Three of these carry a chamber's shelf, 180 mm deep, from an upright acrylic panel that reaches 215 mm below the shelf's underside; one may take the whole 100 N, spread over the shelf's depth. Two neighbouring ones, 218 mm over their outer faces, must also store two port caps one above the other, put in from the front by a gloved hand and staying there by themselves; guide plates on those outer faces stop the caps sideways. A cap is an oval of 214 x 234 mm with a rim 12 mm thick including its seal, and 50 mm thick over its grip. The gas is moist and at 40 °C; 300 are needed a year.

The caps shape this part more than the load does. I rout it from 10 mm acrylic, which cements to both panel and shelf, and use one shape in all three places.

Two slots, 14 mm wide, take the 12 mm rims. With 218 mm over the outer faces, 10 mm plates leave 198 mm between them, so a 214 mm cap lies 8 mm deep in each. The slots fall 15 degrees toward the back, so a cap slides home and stays. It comes to rest against the panel with its widest part inside the slots. Stacked 58 mm apart, they are 56 mm apart square to the slope, enough for 50 mm of cap and grip. The slot mouths are rounded to 6 mm to lead the rim in.

The top reaches 175 mm under the shelf. Behind the slots 23 mm stay whole, and the arm above the upper slot is some 90 mm deep at its root, so 100 N stresses it by about 0.5 MPa.

The part in build123d (millimetres):

```python
"""Bracket. Carries the shelf; two neighbouring ones park both caps by their rims."""

from build123d import *

WALL = 10
PARK_SLOTS = [(120, -74), (120, -132)]
PARK_ANGLE = 15

with BuildPart() as bracket:
    with BuildSketch() as outline:
        Polygon((0, 0), (0, -195), (150, -152), (150, -40), (175, -15), (175, 0), align=None)
        with Locations(*[Location(place, PARK_ANGLE) for place in PARK_SLOTS]):
            SlotOverall(200, 14, mode=Mode.SUBTRACT)
        fillet(outline.vertices().filter_by(lambda v: v.X > 100 and v.Y < 0), 6)
    extrude(amount=WALL)

result = bracket.part
```
